Needed: the visible outer cover of a right-hand hip drive on a walking exoskeleton. It takes knocks from doorways, and light rain.

Datum: hip axis and the pod's body-side face; places are (back, up) in mm.

- Inner cover: rim 4 out, outline R48 about the axis and R30 about (73.5, 73.5), joined by tangents. Its 2 mm lip stands 1.7 inside the outline. A tongue on its rim, hollowed for the tube, rises to 10.5 out on both sides of it and fills the visible cover's notch there.
- Its seats for 2.2 mm screws end at (-40, -11) and (-11, -40), 33 out; (77, 87), 25 out; (53, 13), 34 out.
- Motor: 71 across, to 39.5 out. A circuit board on it reaches 41.1. Its four screw heads, on a 30.5 radius straight up, down, front and back, reach 42.7.
- A 20 mm tube leaves backward, 66 up, 14.5 out.
- Key panel, 60 x 20 x 1.2, corners R4.5, with a 55 x 16 board behind it. The standing wearer must see it.
- At most 60 out. 1,000 a year.

The cover is a PC-ABS moulding with a 1.5 mm wall and 1.5 degrees of draft. It stands 49 mm out over the motor. From 40 mm along the line from the axis to the tail, the roof falls by 8 degrees, as the parts inside are lower there. A facet, 12 mm across the roof and 8 mm down the side, takes off the edge that would catch on doorways.

Four bosses, 4.8 mm across with 1.9 mm pilot holes, come down from the roof to the screw seats. Four more stop 0.5 mm above the board's screw heads, so a hard knock goes in at the screws and on to the motor, and does not bend the board.

The key panel sits on the upper front flank, which faces up and forward. Its recess is 0.8 mm deep and leaves a ledge for bonding. The opening, 57 x 17 mm, lets the board through. It needs the mould's only slide: the tube's notch is open to the rim, so it draws with the main tool.

The part in CadQuery (millimetres):

```python
"""Right pod shell: the left one, mirrored.

The origin is on the hip axis at the pod's body-side face, and z points outward.
The left one is drawn with x back and up along the key panel's flank, 35 degrees from level; in the right one that way is -x.
"""

import math
import cadquery as cq

DRAFT = 1.5  # the small radii at the roots of moulded ribs and bosses are left off
POD_R, TAIL_R, TAIL_REACH, TAIL_ANGLE = 48, 30, 104, 45
POD_THICK, SEAM_Z = 49, 4
BEVEL_H, BEVEL_W, BEVEL_BLEND_R = 8, 12, 4  # the facet round the outer face
ROOF_KNEE, ROOF_SLOPE, ROOF_BLEND_R = 40, 8, 200  # the outer face falls away toward the tail
SHELL_WALL = 1.5
BOSS_D = 4.8
PILOT_D = 1.9
POD_TOWERS = [(-40, -11, 33), (-11, -40, 33), (77, 87, 25), (53, 13, 34)]  # back, up, height
ROOF_REST_GAP = 2.1  # drive board to the rests over its screws, which take a knock on the shell
FLANK = math.degrees(math.asin((POD_R - TAIL_R) / TAIL_REACH))
KEY_SLOPE = TAIL_ANGLE - FLANK
PANEL_AT, PANEL_Z = 62, 18
PANEL_L = 60
PANEL_W = 20
PANEL_R = 4.5
PANEL_SUNK = 0.8
PANEL_LEDGE = 1.5
BOARD_T = 1.6
SADDLE_FROM = 62
SADDLE_L = 24
FRAME_D = 20
FRAME_UP = 66
FRAME_Z = 14.5
CUP_TOP = 39.5
BOARD_CIRCLE = 30.5
BOARD_SCREWS = 4
TAPER = math.tan(math.radians(DRAFT))


def polar(radius, degrees):
    return radius * math.cos(math.radians(degrees)), radius * math.sin(math.radians(degrees))


def circle_of(radius, count, start=0):
    return [polar(radius, start + k * 360 / count) for k in range(count)]


def tapered(diameter, z0, z1, draft):
    """A round boss or core pin of that diameter at z0, which narrows by the draft on its way to z1."""
    far = diameter / 2 - (z1 - z0) * math.tan(math.radians(draft))
    cone = cq.Solid.makeCone(diameter / 2, far, z1 - z0, cq.Vector(0, 0, z0), cq.Vector(0, 0, 1))
    return cq.Workplane(obj=cone)


SADDLE_AT = (SADDLE_FROM + SADDLE_L / 2, FRAME_UP)
TO_SHELL = cq.Location((0, 0, 0), (0, 0, 1), -KEY_SLOPE)
TAIL_CENTRE = polar(TAIL_REACH, FLANK)
KEY_PLANE = cq.Plane(
    origin=(PANEL_AT, POD_R - (PANEL_Z - SEAM_Z) * TAPER, PANEL_Z), xDir=(1, 0, 0), normal=(0, 1, TAPER)
)
SHELL_TOWERS = [(*(TO_SHELL * cq.Location((a, b, 0))).toTuple()[0][:2], h) for a, b, h in POD_TOWERS]
ROOF_RESTS = [(*p, CUP_TOP + BOARD_T + ROOF_REST_GAP) for p in circle_of(BOARD_CIRCLE, BOARD_SCREWS, 45 + FLANK)]


def teardrop(inset, z):
    on_hub = [polar(POD_R - inset, a) for a in (90, 180, 2 * FLANK - 90)]
    on_tail = [polar(TAIL_R - inset, a) for a in (2 * FLANK - 90, FLANK, 90)]
    on_tail = [(TAIL_CENTRE[0] + x, TAIL_CENTRE[1] + y) for x, y in on_tail]
    return (
        cq.Workplane("XY", origin=(0, 0, z))
        .moveTo(*on_hub[0])
        .threePointArc(on_hub[1], on_hub[2])
        .lineTo(*on_tail[0])
        .threePointArc(on_tail[1], on_tail[2])
        .close()
    )


def pod_body(inset):
    """The white shell's outer body, or the same so much further in, which then reaches below the seam."""
    below = 1 if inset else 0
    top, far = POD_THICK - inset, 2 * TAIL_REACH
    blend = ROOF_BLEND_R * math.tan(math.radians(ROOF_SLOPE / 2))
    dx, dy = polar(blend, -ROOF_SLOPE)
    roof = (
        cq.Workplane(cq.Plane(origin=(0, 0, 0), xDir=(*polar(1, FLANK), 0), normal=(*polar(1, FLANK - 90), 0)))
        .moveTo(-far, top)
        .lineTo(ROOF_KNEE - blend, top)
        .tangentArcPoint((ROOF_KNEE + dx, top + dy), relative=False)
        .lineTo(far, top - (far - ROOF_KNEE) * math.tan(math.radians(ROOF_SLOPE)))
        .lineTo(far, far)
        .lineTo(-far, far)
        .close()
        .extrude(far, both=True)
    )
    body = teardrop(inset - below * TAPER, SEAM_Z - below).extrude(POD_THICK, taper=DRAFT).cut(roof)

    slope = math.atan2(BEVEL_H, BEVEL_W)
    share = 1 - inset * (math.sin(slope) + math.cos(slope) - 1) / (BEVEL_W * math.sin(slope))  # keeps the wall even
    flank = body.faces(">Y")
    rim = flank.edges(">Z")  # the chamfer runs on from here, all round the rim
    # the first length is measured on whichever of the edge's faces comes first in the solid
    first = next(f for f in body.val().Faces() if any(e.isSame(rim.val()) for e in f.Edges()))
    if first.isSame(flank.val()):
        body = rim.chamfer(share * BEVEL_H, share * BEVEL_W)
    else:
        body = rim.chamfer(share * BEVEL_W, share * BEVEL_H)

    facets = body.faces().filter(lambda f: 0.5 < f.normalAt().z < 0.95).vals()
    borders = [e for f in facets for e in f.Edges()]
    return body.edges().filter(lambda e: sum(e.isSame(b) for b in borders) == 1).fillet(BEVEL_BLEND_R - inset)


def tube_way(grow):
    """The notch in which the side tube leaves the pod's tail."""
    radius = FRAME_D / 2 + grow
    x, y = polar(radius, 4)
    dx, dy = polar(FRAME_Z, 4 - 90)
    return (
        cq.Workplane("YZ", origin=(SADDLE_AT[0] + 5, FRAME_UP, FRAME_Z))
        .moveTo(x, y)
        .threePointArc((0, radius), (-x, y))
        .lineTo(-x - dx, y + dy)
        .lineTo(x + dx, y + dy)
        .close()
        .extrude(2 * TAIL_REACH)
        .rotate((0, 0, 0), (0, 0, 1), -KEY_SLOPE)
    )


def rounded(length, width, radius):
    return cq.Sketch().rect(length, width).vertices().fillet(radius)


def key_window():
    recess = (
        cq.Workplane(KEY_PLANE)
        .workplane(offset=-PANEL_SUNK)
        .placeSketch(rounded(PANEL_L + 0.9, PANEL_W + 0.4, PANEL_R + 0.2))
        .extrude(PANEL_SUNK + 1)
    )
    opening = (
        cq.Workplane(KEY_PLANE)
        .placeSketch(rounded(PANEL_L - 2 * PANEL_LEDGE, PANEL_W - 2 * PANEL_LEDGE, PANEL_R - PANEL_LEDGE))
        .extrude(-SHELL_WALL - 0.5)
    )
    return recess.union(opening)


def shell_bosses(cavity):
    mid_wall = pod_body(SHELL_WALL / 2)
    bosses = []
    for x, y, z in SHELL_TOWERS + ROOF_RESTS:
        boss = tapered(BOSS_D, z, POD_THICK, -0.5).translate((x, y, 0)).intersect(mid_wall)
        pilot = tapered(PILOT_D, z, POD_THICK, 0.5).translate((x, y, 0)).intersect(cavity)
        bosses.append(boss.cut(pilot))
    return bosses


def make_left_pod_shell():
    cavity = pod_body(SHELL_WALL)
    shell = pod_body(0).cut(cavity)
    for boss in shell_bosses(cavity):
        shell = shell.union(boss)
    return shell.cut(key_window()).cut(tube_way(0.4))


result = make_left_pod_shell().mirror("YZ")
```
